Where a motor's signal lead leaves its rear cover, a grommet keeps dust, spray and oil out. Datum: the lead's axis.

- Lead: round, 4.8 mm in diameter.
- Cover: a wall 2 mm thick with an arched opening of 3.45 mm radius. Its sides run down and spread by 1° each. The cover is lowered over lead and grommet.
- Below, the opening is closed by a flat gasket 3.45 mm under the axis.
- Inside the wall is a pocket 9.2 mm wide and 1.7 mm deep.
- The grommet must stay in the wall when the lead is moved; another part takes the lead's pull.
- Motor surfaces near 100 °C; 20,000 a year.

Oil and about 100 °C call for FKM, compression moulded in one piece.

Since the cover comes down from above, the grommet copies its arch: a round top, sides that spread by 1°, and a flat foot that rests on the gasket. The neck has 1.3 mm of rubber round the lead, which makes its radius 3.7 mm. The opening has 3.45 mm, so the rubber is squeezed by 0.25 mm, about a fifth, at the arch and at the gasket alike. The same squeeze closes the 4.8 mm hole on the lead, so the hole needs no undersize and the lead threads in easily.

The neck is as long as the wall is thick, 2 mm. A rim on each side, 0.6 mm higher and 1.5 mm thick, keeps it there. The inner rim fits the pocket with 0.2 mm to spare in depth. The outer rim's foot is 0.4 mm shorter.

The model, in CadQuery:

```python
"""Signal grommet."""

from math import radians, tan
import cadquery as cq

COVER_WALL = 2
SIGNAL_D = 4.8
GROMMET_WALL = 1.3
GROMMET_RIM = 0.6
GROMMET_RIM_T = 1.5
GROMMET_LEAN = 1


def slope(angle, length):
    return length * tan(radians(angle))


def arch(radius, foot, plane):
    """A round top about the plane's origin, on sides that run down to -foot."""
    spread = radius + slope(GROMMET_LEAN, foot)
    return (
        plane.moveTo(radius, 0)
        .threePointArc((0, radius), (-radius, 0))
        .lineTo(-spread, -foot)
        .lineTo(spread, -foot)
        .close()
    )


def grommet_body(lead, wall):
    """z runs out along the lead from the wall's inner face; the flat side is -y."""
    neck = lead / 2 + GROMMET_WALL
    inner_rim = arch(neck + GROMMET_RIM, neck, cq.Workplane("XY")).extrude(-GROMMET_RIM_T)
    middle = arch(neck, neck, cq.Workplane("XY")).extrude(wall)
    outer_rim = arch(
        neck + GROMMET_RIM, neck - 0.4, cq.Workplane("XY").workplane(offset=wall)
    ).extrude(GROMMET_RIM_T)
    return inner_rim.union(middle).union(outer_rim)


lead = SIGNAL_D
wall = COVER_WALL

grommet = (
    grommet_body(lead, wall)
    .faces(">Z")
    .workplane(origin=(0, 0, 0))
    .hole(lead)
)

result = grommet
```
